Two lifting chains of a driverless forklift are anchored to a part that ties the fixed mast's steel uprights together near their tops. Take the uprights' front plane and the truck's middle as zero: the uprights' faces lie from 390.5 to 441.3 mm on each side, and the chains' M16 anchor bolts stand upright 12.9 mm in front of the plane at ±250 mm. A 7 mm cable in a soft bush of 12.5 mm passes down in the same line, 22 mm inboard of one anchor. A moving mast passes 4 mm behind the plane, and a post stands 44.4 mm in front of it. Each chain pulls upwards with 7.4 kN at the rated load and 9.4 kN at the hydraulic relief setting. One per truck, 300 a year.

The chains bend the bar upwards between the uprights. Treated as free at its ends, it sees 9.4 kN × 140 mm = 1.32 kN·m at the anchors.

Flat bar 41.3 × 34.9 mm fits the 44.4 mm in front of the plane with 3 mm left. Through a 17 mm anchor hole, 24.3 × 34.9²/6 leaves 4,930 mm³, so the stress is 267 MPa at relief and 211 MPa at the rated load. That calls for S355; the welded ends will lower both figures.

The bar is sawn to 882.5 mm, flush with the uprights' outer sides, so the only machining is four drilled holes. The cable holes are 12 mm, which grips the bush. There is one beside each anchor, so the bar has no left or right end to mix up.

CAD program (build123d, mm):

```python
"""Cross member, drawn about its own middle: x points backwards, y across the truck, z up.

The rear face, at x = +20.6, is the one nearer the anchor holes; it lies on the uprights' front plane.
"""

from build123d import *

T6 = 6.35
SIDES = (-1, 1)
CLEAR = {3: 3.4, 4: 4.5, 5: 5.5, 6: 6.6, 8: 9, 10: 11, 12: 13.5, 16: 17}
LEG_Y = 250
FORK_W = 180
CHANNEL = (114.3, 50.8, 12.7)
MAST_GAP = 3
CHEEK_Y = LEG_Y + FORK_W / 2 - T6
INNER_Y = CHEEK_Y + MAST_GAP + CHANNEL[1]
OUTER_Y = INNER_Y + MAST_GAP + CHANNEL[1]
OUTER_X = -64
OUTER_FRONT = OUTER_X - CHANNEL[0] / 2
CROSS = (41.275, 34.925)
CYLINDER_X, CYLINDER_Y = -76, 250
CHAIN_R = 58
CABLE_GROOVE = 21

with BuildPart() as bar:
    Box(CROSS[0], 2 * OUTER_Y, CROSS[1])
    for s in SIDES:
        with Locations((CYLINDER_X - CHAIN_R - OUTER_FRONT + CROSS[0] / 2, s * CYLINDER_Y)):
            Hole(CLEAR[16] / 2)
            with Locations((0, -s * (CABLE_GROOVE + 1))):
                Hole(6)

result = bar.part
```
